This part sits behind each heated plate of a hair straightener and holds its heater. Millimetres from the middle of the plate's hair face; z points away from the hair.

- Plate: a channel 110 long, 27.1 wide inside from z 1.2 to 2.9. Lips behind, up to z 4.1, leave 23.1 open. It must go on without screws.
- On the plate's inner face: a heater 70 x 14 x 3, centred; sensors 18 long and 3 thick, together 11.4 wide, centred at x 45.8. Their leads leave through the back.
- A wave spring, 9 wide, is slid in last. It needs 2.1 of height and pushes with about 44 N.
- Two soft pads at x ±10, with necks 3 across and 1.5 long, fill the space from your back to z 11.5 and are 3.7 high.
- The arm has stops near x ±61, y ±6.7, between ribs 17.5 apart. With the plate at rest, the front two (x -61) are at z 4 and the rear two at z 2.4, so the plate can rock 1.5° on its pads until it lies flat against the other arm's.

Expect 240 °C beside the heater. 200,000 a year.

At 240 °C most moulding plastics are out. I use injection-moulded PPS with 40% glass, in a grade still to be proven at that heat.

A hat section does most of the work. Its 1.4 mm flanges slide under the plate's lips, and the spring presses them there. Two fingers at the rear end carry barbs that catch the plate's end by 0.7 mm. They are 1.4 mm wide and 13.2 mm long to the barb, so snapping in strains them by 3 x 1.4 x 0.7/(2 x 13.2²) = 0.8%, which brittle PPS should bear.

The pocket's floor at z 6.3 leaves the spring its 2.1 mm. The spring enters through a slot in front, runs between two ribs and meets a stop. The back wall is 1.5 mm thick, with 3 mm holes for the pads' necks.

Four end tabs, 3.6 mm wide, run between the arm's ribs with 0.25 mm of play each side. The front two rest on their stops; the rear two meet theirs once the plate lies flat. A sloping front cap leads hair onto the plate.

The model, in CadQuery:

```python
"""Carrier."""

from math import radians, tan
import cadquery as cq

DRAFT = 1
ROOF = 20
PLATE_L = 110
PLATE_W = 29.5
PLATE_T = 1.2
PLATE_H = 4.1
HEATER_L = 70
HEATER_W = 14
CARRIER_FACE, FLANGE_TOP, CARRIER_IN, CARRIER_BACK = PLATE_T + 0.3, PLATE_H - PLATE_T, 6.3, 7.8
CARRIER_W, CARRIER_END, CAP_L, FINGER_L, BARB, END_PLAY = 17.4, 57.2, 3, 15, 0.7, 0.4
TAB_END, TAB_Z, TAB_T, TAB_Y, TAB_W = 61, 4, 1.5, 6.7, 3.6
BAY_W = 12.2
LEAD_X = 54
PADS = [(-10, 0), (10, 0)]
PAD_NECK = 3
BOW_W = 9


def grown(size, root, tip, draft=DRAFT):
    """The size at the root of a drafted feature that has this size at its tip."""
    return size + 2 * abs(tip - root) * tan(radians(draft))


def block(x0, x1, width, root, tip, ys=(0,), r=0):
    """Ribs, pads or pockets along z, with these sizes at the tip."""
    outline = (
        cq.Sketch()
        .push([((x0 + x1) / 2, y) for y in ys])
        .rect(grown(x1 - x0, root, tip), grown(width, root, tip))
        .reset()
    )
    if r:
        outline = outline.vertices().fillet(grown(2 * r, root, tip) / 2).reset()
    plane = cq.Plane(origin=(0, 0, root), xDir=(1, 0, 0), normal=(0, 0, tip - root))
    return cq.Workplane(plane).placeSketch(outline).extrude(abs(tip - root), taper=DRAFT)


end, edge, pocket = PLATE_L / 2, PLATE_W / 2 - PLATE_T - 0.2, HEATER_L / 2 + 0.2

# flanges; their barbed fingers catch the plate's end
side = [
    (-end, edge),
    (end + END_PLAY, edge),
    (end + END_PLAY, edge + 0.2 + BARB),
    (CARRIER_END, edge - 0.5),
    (CARRIER_END, edge - 1.4),
    (CARRIER_END - FINGER_L, edge - 1.4),
    (CARRIER_END - FINGER_L, edge - 2.8),
    (CARRIER_END - 0.2, edge - 2.8),
]
carrier = (
    cq.Workplane("XY", origin=(0, 0, CARRIER_FACE))
    .polyline(side + [(x, -y) for x, y in reversed(side)])
    .close()
    .extrude(FLANGE_TOP - CARRIER_FACE)
)
carrier = carrier.union(block(-end - 1.4, CARRIER_END - 0.2, CARRIER_W, FLANGE_TOP, CARRIER_BACK, r=1))

# the front cap leads the hair onto the plate
cap = (
    cq.Workplane("XZ")
    .polyline([(-end, 0.6), (-end, TAB_Z), (-end - CAP_L, TAB_Z), (-end - CAP_L, 1.8), (-end - CAP_L + 1.2, 0.8)])
    .close()
    .extrude(edge + 0.7, both=True)
)
carrier = carrier.union(cap)
carrier = carrier.union(block(-TAB_END, TAB_END, TAB_W, TAB_Z, TAB_Z + TAB_T, ys=(-TAB_Y, TAB_Y)))

# core-out, heater's pocket, spring's way, sensors' bay
for x0, x1, width in (
    (-end + 0.3, -pocket - 1.2, HEATER_W + 0.6),
    (-pocket, pocket, HEATER_W + 0.6),
    (-pocket - 2, 0, BOW_W + 0.4),
    (0, CARRIER_END - 1.7, BAY_W),
):
    carrier = carrier.cut(block(x0, x1, width, CARRIER_FACE, CARRIER_IN, r=0.4))

carrier = (
    carrier
    # the spring's guides
    .union(block(-pocket, pocket - 2, 0.8, CARRIER_IN, CARRIER_IN - 1.2, ys=(-BOW_W / 2 - 0.6, BOW_W / 2 + 0.6)))
    # the spring goes in here, after the plate
    .cut(block(-end - 2, -end + 1, BOW_W + 0.4, ROOF / 2, TAB_Z))
    # and stops here
    .union(block(LEAD_X - 2.3, LEAD_X - 1.2, BOW_W, CARRIER_IN, CARRIER_IN - 0.9))
    # the leads' way out
    .cut(block(LEAD_X - 1.2, LEAD_X + 1.3, BAY_W - 0.4, ROOF / 2, PLATE_H, r=0.8))
)

necks = (
    cq.Workplane("XY", origin=(0, 0, CARRIER_IN))
    .pushPoints(PADS)
    .circle(PAD_NECK / 2)
    .extrude(CARRIER_BACK - CARRIER_IN)
)
result = carrier.cut(necks)
```
